A benchtop incubator, built 400 times a year, needs its right outer wall. Positions in mm from the bench below the middle of the cabinet's front: x right, y back, z up.

- Outer face: x 266.5.
- The floor pan rests on it at z 19.2 and reaches x 263.
- The top sheet ends at x 250.5, flush at z 695.
- The front opening's rim runs from (y 260, z 695) at 45° to (0, 435), then down to z 18. A 1.2 mm strip for the chamber's screws joins the rim's back at x 250.5.
- Rear cover: inner face y 565; 3.5 mm tapping screws at x 255.5, z 50, 355 and 660.
- The felt-covered chamber slides in from the front and reaches x 249.7.
- M16 cord gland at (y 490, z 82); M12 fuse holder at (490, 122).
- Two people lift the 66 kg machine by its lower edges: 66 × 9.81 / 2 = 324 N a side.

The other sheets meet this wall at its edges, so it is a flat web with a flange on each of its five edges. I chose 1.2 mm steel, laser-cut and bent, then powder-coated with the welded shell. The flanges also stiffen the large thin web.

All five are 16 mm deep and end at x 250.5. That leaves the chamber's felt 0.8 mm to slide past; 1 mm more flange would catch it. The top sheet butts against the upper flange. The pan laps the lower one by 12.5 mm, so a lifting hand bears on two sheets.

At the corners the flanges stop just short of each other, so they can be bent without colliding. The edges along slope, front and bottom stay within reach of hands, and are dressed on a grinder.

The rear flange has three 2.7 mm pilots for the cover's screws. Gland and fuse holder pass holes of 16.4 and 12.4 mm, each with 0.4 mm of play.

The model, in OpenSCAD:

```openscad
// Right side.

$fn = 96;

PILOT = 2.7;  // for a 3.5 screw

HALF_W = 266.5;
DEPTH = 565;
TOP_Z = 695;
BOTTOM_Z = 18;
KNEE_Z = 435;
TOP_Y = TOP_Z - KNEE_Z;  // the upper front slopes at 45 degrees
SKIN = 1.2;
FLANGE = 16;
CORNER_GAP = 0.1;
PROFILE = [[0, BOTTOM_Z], [DEPTH, BOTTOM_Z], [DEPTH, TOP_Z], [TOP_Y, TOP_Z], [0, KNEE_Z]];
REAR_SCREWS = [for (z = [50, 355, 660]) [-255.5, DEPTH + SKIN, z]];
INLET_Y = 490;
GLAND_Z = 82;
FUSE_Z = 122;

eps = 0.01;

function unit(v) = v / norm(v);

// The corner p between the directions u and v, moved d to their left.
function beside(p, u, v, d) = p + [-(u + v).y, (u + v).x] * d / (1 + u * v);

function inset(corners, d) =
    let (n = len(corners))
    [for (i = [0 : n - 1])
        let (p = corners[i])
        beside(p, unit(p - corners[(i + n - 1) % n]), unit(corners[(i + 1) % n] - p), d)];

// A quarter of a circle, from its lowest point to its rightmost.
function quarter(centre, r) =
    [for (i = [0 : $fn / 4]) let (w = i * 360 / $fn - 90) centre + r * [cos(w), sin(w)]];

function reversed(points) = [for (i = [len(points) - 1 : -1 : 0]) points[i]];

// Holes along x, from the outside of the right side inwards.
module side_hole(y, z, d, depth = 5) {
    translate([HALF_W - depth, y, z])
        rotate([0, 90, 0])
            cylinder(d = d, h = depth + eps);
}

// A flange on the edge a to b of a sheet that lies on the XY plane, with the metal left of that edge.
module flange(a, b, t, height, ends = [0, 0], relief = 0) {
    way = a - b;
    span = norm(way);
    section = concat(
        [[-eps, 0]],
        quarter([0, 2 * t], 2 * t),
        [[2 * t, height], [t, height]],
        reversed(quarter([0, 2 * t], t)),
        [[-eps, t]]
    );

    translate(b)
        rotate(atan2(way.y, way.x))
            difference() {
                translate([-ends[1], 0, 0])
                    rotate([90, 0, 90])
                        linear_extrude(span + ends[0] + ends[1])
                            polygon(section);

                // the bend stops short of the corners
                translate([-ends[1] - 1, -1, -1])
                    cube([ends[1] + 1 + relief, 2 * t + 2, 2 * t + 1]);
                translate([span - relief, -1, -1])
                    cube([ends[0] + 1 + relief, 2 * t + 2, 2 * t + 1]);
            }
}

module side_panel() {
    web = inset(PROFILE, 2 * SKIN);
    ends = [for (turn = [90, 90, 90, 45, 45]) SKIN * tan(turn / 2) - CORNER_GAP];
    n = len(web);

    difference() {
        translate([-HALF_W, 0, 0])
            rotate([90, 0, 90]) {
                linear_extrude(SKIN)
                    polygon(web);
                for (i = [0 : n - 1]) {
                    j = (i + n - 1) % n;
                    flange(web[j], web[i], SKIN, FLANGE, [ends[j], ends[i]], relief = 0.8);
                }
            }

        for (p = REAR_SCREWS)
            translate(p)
                rotate([90, 0, 0])
                    cylinder(d = PILOT, h = 5);
    }
}

difference() {
    mirror([1, 0, 0])
        side_panel();
    side_hole(INLET_Y, GLAND_Z, 16.4);
    side_hole(INLET_Y, FUSE_Z, 12.4);
}
```
